At each end of the nut collector's drum there is an open-sided wheel next to a fixed bracket. We want a cover that keeps grass and twigs out of that wheel and holds it square to the axle.

Measured from the wheel's outer face, the bracket is 7.9 mm away. The fixed axle is 26.9 mm in diameter and the cover may turn on it. At its face the wheel offers a rim between radii 115.3 and 117.9 mm and a hub between 13.8 and 16.4 mm, with a hollow between. The bracket offers a flat ring of about 15.8 mm outer radius round the axle. Nuts on the axle push the bracket towards the wheel to set the running play, so that push passes through this part. Outdoor use; 12,000 a year.

The cover must pass the setting force to both hub and rim; if it bore on the hub alone, the outer wheel could still rock. So it is a 2.4 mm plate of 117 mm radius with a 2.5 mm deep lip, which lands on the wheel's rim, and a hub that ends level with the lip on the wheel's own hub.

On the other side the hub stands out to a total of 7.5 mm. That leaves 0.2 mm at each face of the 7.9 mm gap, and keeps the plate 2.8 mm off the bracket. The 27.4 mm bore runs on the axle with 0.5 mm of play.

It is moulded in PP in a straight-pull mould, with 0.7° of draft on the hub and the outer edge. The sprue stub stands inside the hollow, level with the lip, so it touches nothing and needs no close trimming.

The model, in FreeCAD:

```python
"""End disc. Covers the outer wheel."""

import math

import FreeCAD as App
import Part
from FreeCAD import Vector

DRAFT = 0.7
BORE = 27.4  # runs on the axle
SPRUE_D, SPRUE_TAPER = 5, 1  # at the piece; a sprue narrows toward the nozzle
WHEELS, PITCH, FACE_PLAY = 29, 15.8, 0.05
HUB_R = 16.5
RIM_W = PITCH - FACE_PLAY  # hubs and rims touch their neighbours, so a nut can't rock two rows apart
DISC_R, END_PLAY = 117, 0.2
DISC_T, DISC_LIP, LIP_SLOPE = 2.4, 2.5, 30  # its lip bears on the outer wheel's rim and its hub on that wheel's hub
DISC_SPRUE = (0, 32)
DISC_Z = ((WHEELS - 1) * PITCH + RIM_W) / 2 + END_PLAY
BRACKET_Z, BRACKET_W = 256, 38

hub = BRACKET_Z - BRACKET_W / 2 - END_PLAY - DISC_Z - DISC_LIP
top = DISC_LIP + DISC_T


def tapered(radius, length, taper, base):
    height = abs(length)
    end_radius = radius - height * math.tan(math.radians(taper))
    return Part.makeCone(radius, end_radius, height, base, Vector(0, 0, length))


disc = tapered(DISC_R, top, DRAFT, Vector(0, 0, 0))
disc = disc.makeFillet(1, [e for e in disc.Edges if e.BoundBox.ZMin > top - 0.1])
disc = disc.cut(tapered(DISC_R - DISC_T, DISC_LIP, LIP_SLOPE, Vector(0, 0, 0)))

for length in (hub, -DISC_LIP):
    boss = tapered(HUB_R, length, DRAFT, Vector(0, 0, DISC_LIP))
    bore = tapered(BORE / 2, length, -DRAFT, Vector(0, 0, DISC_LIP))
    disc = disc.fuse(boss).removeSplitter().cut(bore).removeSplitter()

hub_root = [
    e
    for e in disc.Edges
    if e.BoundBox.ZMin > top - 0.1 and e.BoundBox.ZMax < top + 0.1 and e.BoundBox.XMax < HUB_R + 1
]
disc = disc.makeFillet(1, hub_root)

sprue = tapered(SPRUE_D / 2, -DISC_LIP, SPRUE_TAPER, Vector(*DISC_SPRUE, DISC_LIP))

result = disc.fuse(sprue).removeSplitter()
Part.show(result)
```
